Four screws lift a rack on a warehouse robot and must turn exactly together. This part links them to their motor's pinion.

Datum: the lower face of its bearing, on the bearing's axis.

- Bearing: thin-section ball bearing, 100 × 125 × 13 mm; its inner ring is fixed. A clamp ring 107 mm across lies on top.
- The screws' gears: four, 40 teeth, module 2, 20 degrees, 200 mm from the axis.
- Motor pinion: 64 teeth, 224 mm from the axis.
- Both have teeth from 0 to 15 mm high.
- Frame ribs lie 5 mm below the datum, a cable plate 19 mm above it.
- The middle must stay open for a code reader.
- Load: 970 N at the pinion's teeth at peak, at 60 rpm, in short runs, with grease.
- 300 a year.

The centre distances fix the gear: 2 × 200 − 80 = 320 mm pitch diameter, so 160 teeth of module 2. It is 15 mm wide, like its partners. At the 970 N peak the tooth root sees about 970/(15 × 2 × 0.46) = 70 MPa, which plain C45 carries without hardening.

The blank is laser-cut from plate. Rim and bearing seat are then milled in one holding, so that the teeth run true to the bearing, and the teeth are hobbed. Four 8.5 mm holes on a 270 mm circle bolt the blank down on both machines.

The seat is 13 mm deep and 0.03 mm under the bearing's 125 mm, a light press. A lip 2 mm thick rests on the outer ring and carries the gear. Its 119 mm opening clears the clamp ring.

Eight 60 mm windows take out about 2.7 kg and leave webs 23 mm wide between them.

The part in CadQuery (millimetres):

```python
"""Centre gear. Ties the four screws together, and leaves the middle free for the floor reader."""

import math
import cadquery as cq

LIFT_MODULE = 2
CENTRE_TEETH = 160
GEAR_W = 15
CENTRE_BEARING = (100, 125, 13)
SEAT_PRESS = 0.03


def polar(r, angle):
    return r * math.cos(math.radians(angle)), r * math.sin(math.radians(angle))


def circle_of(pcd, count, start=0):
    return [polar(pcd / 2, start + 360 * k / count) for k in range(count)]


def gear(module, teeth, backlash=0.1):
    """Involute spur teeth, 20 degrees, with one tooth on +x."""
    pitch = module * teeth / 2
    base, root, tip = pitch * math.cos(math.radians(20)), pitch - 1.25 * module, pitch + module
    involute = lambda r: math.tan(a := math.acos(min(base / r, 1))) - a
    half = lambda r: math.degrees((math.pi * module / 2 - backlash) / (2 * pitch) + involute(pitch) - involute(r))
    foot = max(base, root + 0.3 * module)
    heel = half(foot) + math.degrees(0.25 * module / root)
    point = lambda r, angle: cq.Vector(*polar(r, angle))
    line, arc = cq.Edge.makeLine, cq.Edge.makeThreePointArc
    edges = []
    for k in range(teeth):
        at = 360 * k / teeth
        (heel_1, knee_1, foot_1, mid_1, tip_1), (heel_2, knee_2, foot_2, mid_2, tip_2) = (
            (
                point(root, at + side * heel),
                point(root + 0.3 * module - 0.1, at + side * half(foot)),
                *(point(r, at + side * half(r)) for r in (foot, (foot + tip) / 2, tip)),
            )
            for side in (-1, 1)
        )
        edges += [
            line(heel_1, knee_1),
            line(knee_1, foot_1),
            arc(foot_1, mid_1, tip_1),
            arc(tip_1, point(tip, at), tip_2),
            arc(tip_2, mid_2, foot_2),
            line(foot_2, knee_2),
            line(knee_2, heel_2),
            line(heel_2, point(root, at + 360 / teeth - heel)),
        ]
    return cq.Wire.assembleEdges(edges)


HOLDING_PATTERN = circle_of(270, 4, 22.5)

wheel = (
    cq.Workplane("XY")
    .add(gear(LIFT_MODULE, CENTRE_TEETH))
    .toPending()
    .extrude(GEAR_W)
)
windows = cq.Workplane("XY").polarArray(108, 0, 360, 8).circle(30).extrude(GEAR_W)

result = (
    wheel.cut(windows)
    .faces(">Z")
    .workplane(origin=(0, 0, 0))
    .hole(CENTRE_BEARING[1] - 6)
    .faces("<Z")
    .workplane(origin=(0, 0, 0))
    .hole(CENTRE_BEARING[1] - SEAT_PRESS, CENTRE_BEARING[2])
    .faces(">Z")
    .workplane(origin=(0, 0, 0))
    .pushPoints(HOLDING_PATTERN)  # the blank is bolted down by these, on mill and hobber
    .hole(8.5)
)
```
